We need a deck that parts an incubator's heated chamber from the wiring bay below it, 2,000 a year. It stays dry. Heights are from the ground, depths from the cabinet's front face.

The deck's upper face lies at 105 mm. It fits between side walls 618 mm apart, whose service openings reach up to 84 mm. Behind, it meets a bulkhead at depth 555 mm that comes down to 87 mm. In front, at the middle, it meets the back of a lock post at depth 2 mm; the post's folded legs end at 93 mm.

Two joists, 612 mm long and 24 mm high, run from side to side beneath it at depths of 100 and 400 mm, spot-welded to it. The chamber stands on two rails on top, each held from below by two M4 screws, 202 mm either side of the middle at depths of 60 and 440 mm. Chamber, water and loaded shelves weigh about 440 N.

The chamber's 440 N is carried in bending by the two joists, so the deck itself can be light: 1 mm DC01 steel, laser cut, folded, and painted after welding.

It is a shallow tray, 618 x 553 mm, with its edges turned down. The flanges give faces for spot welds to the walls, bulkhead and lock post, and leave the top flat for the rails.

Their depths follow what lies beside them. The side flanges are 18 mm and end at 87 mm, 3 mm above the service openings. The rear one is also 18 mm and ends level with the bulkhead's foot. The front one is only 11 mm: it ends at 94 mm, 1 mm above the lock post's legs, where an 18 mm flange would run into them. Corners are open, so each flange folds freely.

Four 4.5 mm holes pass the M4 rail screws from below.

The model, in build123d:

```python
"""Deck, built upside down: its upper face lies on z = 0, z points down, and y is minus the depth."""

from itertools import pairwise
from build123d import *

WIDTH = 620
DECK = 105
EDGE = WIDTH / 2
SHEET = 1
INSIDE = EDGE - SHEET
BULKHEAD = 555
RAIL_X = 188
RAIL_Y = 250
SIDES = (-1, 1)


def down(x, y, z):
    return Plane((x, y, z), (1, 0, 0), (0, 0, -1)).location


def pair(centre, pitch):
    return centre - pitch / 2, centre + pitch / 2


DECK_AT = down(0, 0, DECK)
RAIL_SCREWS = [down(s * (RAIL_X + 14), y, DECK) for s in SIDES for y in pair(RAIL_Y, 380)]


def outline(*corners):
    """A face through these corners; a third number rounds its corner."""
    with BuildSketch() as face:
        Polygon(*[corner[:2] for corner in corners], align=None)
        for x, y, radius in (corner for corner in corners if len(corner) == 3):
            fillet(face.vertices().sort_by_distance((x, y, 0))[0], radius)
    return face.sketch


def fold(points, t, radius=None):
    """The section of a sheet bent along these points; its metal lies to their left."""
    radius = radius or t
    ways = [(Vector(b) - Vector(a)).normalized() for a, b in pairwise(points)]
    lefts = [Vector(-way.Y, way.X) for way in ways]
    near, far = [], []
    for point, m, n in zip(points, lefts[:1] + lefts, lefts + lefts[-1:]):
        across, turn = Vector(point) + (m + n) * (t / (1 + m.dot(n))), m.cross(n).Z
        near.append(point + ((radius + t * (turn > 0),) if turn else ()))
        far.append((across.X, across.Y) + ((radius + t * (turn < 0),) if turn else ()))
    return outline(*near, *far[::-1])


def tray(xs, ys, t, x_flanges, y_flanges=(0, 0)):
    """A sheet on z = 0 with its edges folded up by these heights; the corners stay open."""
    with BuildPart() as sheet:
        for plane, way, span, heights, ends, others in ((Plane.XZ, -1, xs, x_flanges, ys, y_flanges), (Plane.YZ, 1, ys, y_flanges, xs, x_flanges)):
            start, end = ends[0] + 2 * t * bool(others[0]), ends[1] - 2 * t * bool(others[1])
            points = dict.fromkeys([(span[0], heights[0]), (span[0], 0), (span[1], 0), (span[1], heights[1])])
            with BuildSketch(plane.offset(way * start)):
                add(fold(list(points), t))
            extrude(amount=way * (end - start))
    return sheet.part


def holes(seat, places, d, reach=6):
    """Holes at these places of the product, in the piece that is being built and lies at seat."""
    with Locations(*[seat.inverse() * place for place in places]):
        Cylinder(d / 2, 2 * reach, mode=Mode.SUBTRACT)


with BuildPart() as deck:
    add(tray((-INSIDE, INSIDE), (-BULKHEAD, -2 * SHEET), SHEET, (18, 18), (18, 11)))
    holes(DECK_AT, RAIL_SCREWS, 4.5)

result = deck.part
```
